- The upper or lower edge of a decorative rectangle let into a bowed drawer front; two per drawer, 400 a year.
- Datum: centre of the front x 0; outer edge of the rectangle z 0, inward positive.
- Drawer front: red-brown wood, convex radius 730, at least 18 thick. Its groove is cut to suit this part, and the whole face is sanded flush afterwards.
- The rectangle reaches x ±132 (265 along the curve) and is 58 high.
- Two straight uprights of the same section meet it at the corners.
- The handle's hole, 14.5 across, starts 11 from the rectangle's upper edge and about 32 from its lower edge.
- No load; it must show as a darker red line with closed corners.

Mahogany gives the darker red line against the front. At 6.5 mm nominal width the line reads clearly and, along the upper edge, stays 4.5 mm from the handle's hole. The strip itself is 6.3 wide, which leaves 0.1 for glue at each edge.

It is 1.5 thick: enough to sand flush, yet shallow in the front. Over its length the curve rises 12 mm, but so thin a strip bends to the 730 mm radius cold: its faces strain by only 0.75 / 730, or 0.1%. It is therefore sawn straight, bent into the groove and held down along its whole length, ends included, until the glue sets. The model shows it bent.

Both ends are mitred at 45 degrees, so no end grain shows where the uprights meet it. The strip is symmetrical about its middle; turned over, the same piece makes the opposite edge.

The model, in FreeCAD:

```python
"""Drawer band."""

from math import asin, cos, sin
import FreeCAD as App
import Part
from FreeCAD import Vector

WIDTH = 400
POST = 48
HALF = WIDTH / 2 - POST  # half of the opening
BOW = 16
BOW_R = (HALF**2 + BOW**2) / (2 * BOW)
BOW_Y = BOW_R - BOW  # centre of the bow
FIT = 0.1
LEAD = 1  # how far outside the strip the mitre's cutting shape starts
BAND_W = 6.5  # inlaid banding
INLAY_X = 132
INLAY_T = 1.5
INLAY_A = asin(INLAY_X / BOW_R)  # radians


def on_bow(angle, depth=0, z=0):
    """A point on the bowed face, or at a depth into the wood."""
    radius = BOW_R - depth
    return Vector(radius * sin(angle), BOW_Y - radius * cos(angle), z)


def curved(angle, depths, zs):
    """A board that follows the bow, to the angle each way, between two depths under the face."""
    front = [on_bow(a, depths[0], zs[0]) for a in (-angle, 0, angle)]
    back = [on_bow(a, depths[1], zs[0]) for a in (angle, 0, -angle)]
    wire = Part.Wire([
        Part.Arc(*front).toShape(),
        Part.LineSegment(front[-1], back[0]).toShape(),
        Part.Arc(*back).toShape(),
        Part.LineSegment(back[-1], front[0]).toShape(),
    ])
    return Part.Face(wire).extrude(Vector(0, 0, zs[1] - zs[0]))


angle = INLAY_A
thickness = INLAY_T

origin = on_bow(-angle, -1)
along = Vector(cos(angle), -sin(angle), 0)
inward = Vector(sin(angle), cos(angle), 0)
corners = [
    origin + along * x + Vector(0, 0, z)
    for x, z in [(FIT - LEAD, -LEAD), (BAND_W + FIT, BAND_W), (FIT - LEAD, BAND_W)]
]
end = Part.Face(Part.makePolygon(corners + corners[:1])).extrude(inward * (thickness + 2))

result = (
    curved(angle, (0, thickness), (FIT, BAND_W - FIT))
    .cut(end)
    .cut(end.mirror(Vector(0, 0, 0), Vector(1, 0, 0)))
)
Part.show(result)
```
